A standing operator's console needs its front skin, which joins flat side plates 400 mm apart and a back panel; measured from the floor and the axis of the post underneath, the back panel's edges meet it 758 mm up and 40 mm in front, and 1180 mm up and 296 mm behind. It must hold a monitor with a cut-out of 292 x 229 mm, five push buttons and an emergency stop in 22.3 mm holes with rims of 28 mm, and two USB sockets of 16 x 9 mm, and give a level place for a keyboard of 290 x 115 mm and a mouse. Hands lean on it and hit the stop hard; the shop is dusty, and 200 are made a year.

One folded sheet makes lip, desk and screen face, so there is no seam where hands rest or dust collects. It is 2 mm DC01, laser cut flat with every opening, then bent, welded to the side plates and the back panel, and powder coated with them.

- **Desk:** 818 mm high and 215 mm deep, which leaves room for the palms in front of the keyboard. The front lip is 60 mm high with 26 mm radii, so forearms meet no edge.
- **Screen face:** it leans back 17 degrees toward a standing operator's eyes and is 378 mm long, enough for the monitor above two rows of buttons.
- **Buttons:** rows at 35 and 76 mm up the slope, columns 106 mm apart. The stop sits at the right of the upper row. The USB sockets are at the right edge, clear of the keyboard.
- **Flanges:** 60 mm at the top and 50 mm below stiffen the sheet and give the back panel its joints.

The model, in build123d:

```python
"""Console face. z counts from the floor and y runs away from the operator; the post's axis stands at x = 0, y = 370."""

import math
from build123d import *

SKIN, BEND_R = 2, 2  # the sheet's thickness, and its inside radius at a bend that is given no other
CONSOLE_HALF, DESK_Y, DESK_Z, CONSOLE_TOP, TILT = 202, (280, 495), (758, 818), 1180, 17
SCREEN, SCREEN_AT = (306, 243), 232
BUTTONS, CONSOLE_STOP = [(x, s) for x in (-106, 0, 106) for s in (35, 76)][:-1], (106, 76)
USB_PORTS = [(162, 35), (162, 66)]
X, Y, Z = Vector(1, 0, 0), Vector(0, 1, 0), Vector(0, 0, 1)
CUT = Mode.SUBTRACT


def outline(*points):
    """A face through corners (u, v), or (u, v, radius) where one is rounded."""
    corners, spans = [Vector(*p[:2]) for p in points], []
    for k, here in enumerate(corners):
        radius = points[k][2] if len(points[k]) > 2 else 0
        back, on = (corners[k - 1] - here).normalized(), (corners[(k + 1) % len(corners)] - here).normalized()
        half = math.radians(back.get_angle(on)) / 2
        leg = radius / math.tan(half)
        crown = here + (back + on).normalized() * (radius / math.sin(half) - radius) if radius else None
        spans.append((here + back * leg, crown, here + on * leg))
    edges = []
    for (start, crown, end), following in zip(spans, spans[1:] + spans[:1]):
        if crown is not None:
            edges.append(Edge.make_three_point_arc(start, crown, end))
        if (following[0] - end).length > 1e-6:
            edges.append(Edge.make_line(end, following[0]))
    face = Face(Wire(edges))
    return face if face.normal_at().Z > 0 else -face


def rect(u0, u1, v0, v1, r=0):
    return outline((u0, v0, r), (u1, v0, r), (u1, v1, r), (u0, v1, r))


def pad(w, h, u=0, v=0, r=0):
    return rect(u - w / 2, u + w / 2, v - h / 2, v + h / 2, r)


def disc(d, u=0, v=0):
    return Face(Wire.make_circle(d / 2, Plane((u, v, 0))))


def inset(points, depth):
    """An open run of corners, moved to its left."""
    run = [Vector(*p[:2]) for p in points]
    lefts = [Z.cross((b - a).normalized()) for a, b in zip(run, run[1:])]
    pairs = zip(lefts[:1] + lefts, lefts + lefts[-1:])
    return [tuple(p + (a + b) * (depth / (1 + a.dot(b))))[:2] for p, (a, b) in zip(run, pairs)]


def strip(*points, t=SKIN):
    """The section of bent sheet that lies left of a run of corners; a third number is the run's own radius there."""
    near, far = [p[:2] for p in points], inset(points, t)
    for k in range(1, len(points) - 1):
        a, b, c = (Vector(*p[:2]) for p in points[k - 1:k + 2])
        left = (b - a).cross(c - b).Z > 0
        radius = points[k][2] if len(points[k]) > 2 else max(BEND_R, t) + t * left
        near[k], far[k] = (*near[k], radius), (*far[k], radius + (-t if left else t))
    return outline(*near, *far[::-1])


def sketch(axis, at, *faces):
    """Faces laid across an axis and facing along it. Across x, u and v are y and z; across y, x and z; across z, x and y."""
    plane = Plane.YZ.offset(at) if axis == X else Plane.XZ.offset(-at) if axis == Y else Plane.XY.offset(at)
    laid = [plane.location * f for face in faces for f in face.faces()]
    return [f if f.normal_at().dot(axis) > 0 else -f for f in laid]


def polar(radius, degrees):
    return radius * math.cos(math.radians(degrees)), radius * math.sin(math.radians(degrees))


FACE_L = (CONSOLE_TOP - DESK_Z[1]) / math.cos(math.radians(TILT))
BROW = DESK_Y[1] + FACE_L * math.sin(math.radians(TILT))
FACE = Plane((0, DESK_Y[1], DESK_Z[1]), X, (0, *polar(1, 180 - TILT)))  # the screen's face: y runs up its slope
CONSOLE_FRONT = [(BROW + 60, CONSOLE_TOP), (BROW, CONSOLE_TOP, 18), (DESK_Y[1], DESK_Z[1]), (DESK_Y[0], DESK_Z[1], 26), (DESK_Y[0], DESK_Z[0], 26), (330, DESK_Z[0])]

with BuildPart() as part:
    extrude(sketch(X, SKIN - CONSOLE_HALF, strip(*CONSOLE_FRONT)), 2 * (CONSOLE_HALF - SKIN))
    windows = [pad(SCREEN[0] - 14, SCREEN[1] - 14, 0, SCREEN_AT), *(disc(22.3, *p) for p in (*BUTTONS, CONSOLE_STOP)), *(pad(16, 9, *p) for p in USB_PORTS)]
    extrude([FACE.location * w for w in windows], -SKIN, mode=CUT)

result = part.part
```
